Eight of these hold a robot's thin ABS body shell to its base plate. Datum: the plate's top face and the axis of the fixing screw.

- The plate has a 9 mm hole at each place. An M5 screw with a wide washer comes from below, the only side a fitter can reach.
- The shell's inner face is 18.6 mm outboard of the screw at plate level and leans inward by 3.8° as it rises.
- No fixing may show on the shell's painted outside.
- Along the wall, a motor driver begins 12 mm from the screw's axis at the four middle places. The plastic lining of the wheel openings, also bonded to the shell, begins 11.5 mm from the axis there and 10.5 mm from it at the four end places.
- Load: 8 kg of bodywork in a 3 g jolt, shared by eight, so 30 N each.
- The shell comes off for service.
- Outdoors, though behind the shell. 800 a year.

Nothing may show outside, so the bracket is bonded to the shell and screwed to the plate. That makes it an angle: a foot on the plate and a leg against the wall. I cut it by laser from 2 mm 5052 and bend it once, by 93.8°, so that the leg lies flat on the leaning shell.

The leg is 20 mm wide and 56 mm high above the bend. That gives 1,120 mm² of adhesive, and 30 N loads it with under 0.03 MPa. The 20 mm width leaves 2 mm to the motor driver, but only 0.5 mm to the wheel openings' lining at the end places, so the leg can't grow wider.

The foot has a 6.4 mm hole for a pressed-in M5 nut, since no one can hold a loose one. Across that hole 13.6 mm of sheet remains: 30 N × 18.6 mm / 9.1 mm³ = 61 MPa, well within 5052-H32.

CAD program (CadQuery, mm):

```python
"""Shell bracket. Stands on the base plate; its leg, at +x, is bonded to the shell in a jig that has the base plate's holes and the place of the robot's mast, which rises through the shell."""

import math
import cadquery as cq

BEAM = 25
BEAM_Z = 250
PLATE_Z = BEAM_Z + BEAM
PLATE_T = 4
FLOOR_Z = PLATE_Z + PLATE_T
SHEET = 2
SHELL_RINGS = [(255, 394, 200), (244, 390, 364), (208, 316, 401)]
SHELL_WALL = 3.1
BRACKETS = [(x, y) for x in (228, -228) for y in (-315, -110, 110, 315)]


def setback(angle, t):
    return 2 * t * math.tan(math.radians(angle) / 2)


def shell_side(z, wall=0):
    (x0, _, z0), (x1, _, z1), _ = SHELL_RINGS
    return x0 + (x1 - x0) * (z - z0) / (z1 - z0) - wall


angle = 90 + math.degrees(math.atan2(shell_side(0) - shell_side(100), 100))
edge = shell_side(FLOOR_Z, SHELL_WALL) - BRACKETS[0][0] - setback(angle, SHEET)
bend_end = (
    edge + 2 * SHEET * math.sin(math.radians(angle)),
    2 * SHEET * (1 - math.cos(math.radians(angle))),
)

# The bent sheet, seen from the side
bracket = (
    cq.Workplane("XZ")
    .moveTo(-10, 0)
    .lineTo(edge, 0)
    .tangentArcPoint(bend_end, relative=False)
    .polarLine(56, angle)
    .polarLine(SHEET, angle + 90)
    .polarLine(56, angle + 180)
    .tangentArcPoint((edge, SHEET), relative=False)
    .lineTo(-10, SHEET)
    .close()
    .extrude(10, both=True)
)

# Rounded corners at the ends of the foot and the leg
bracket = bracket.faces("<X").edges("|Z").fillet(3)
bracket = bracket.faces(">Z").edges("not |Y").fillet(3)

bracket = bracket.faces("<Z").workplane(origin=(0, 0, 0)).hole(6.4)

result = bracket
```
